An M6 set screw, 12 mm long, locks the setting of a lathe tool by pressing on a sliding steel journal of 11.94 mm diameter, and this small piece goes between them so that the journal isn't marked. Measured from the journal's axis, it lies in a radial hole that is 5 mm plain up to 10.5 mm and M6 threaded beyond. When tight, the screw must end below the tool's skin at 25.5 mm. Tightened with 3 N m, the screw presses with about 2.5 kN. Oil and some coolant reach it, and 2,000 are needed each year.

It has to be softer than the steel journal yet stand 2.5 kN. Brass C360 does both and turns quickly from rod. On the 4.1 mm end face inside the chamfer the pressure is 2,500 / 13.2 = 189 MPa; the flat end starts as a line on the journal and beds in.

At 4.9 mm it slides in the 5 mm hole with 0.05 mm per side, so it neither tilts much nor sticks. The length follows from the screw: 5.97 + 7 + 12 = 24.97 mm, which leaves the screw's end 0.5 mm below the skin.

Both ends carry the same 0.4 mm chamfer, so it drops past the thread easily and can't be put in the wrong way round.

The model, in FreeCAD:

```python
"""Lock pad: z runs outward from the end on the journal, which lies 5.97 mm from the journal's axis."""

import FreeCAD as App
import Part
from FreeCAD import Vector

LEAD = 0.4  # chamfer on both ends
PAD_D, PAD_L = 4.9, 7

pad = Part.makeCylinder(PAD_D / 2, PAD_L, Vector(0, 0, 0))
rims = [e for e in pad.Edges if isinstance(e.Curve, Part.Circle)]
pad = pad.makeChamfer(LEAD, rims)

result = pad
Part.show(result)
```
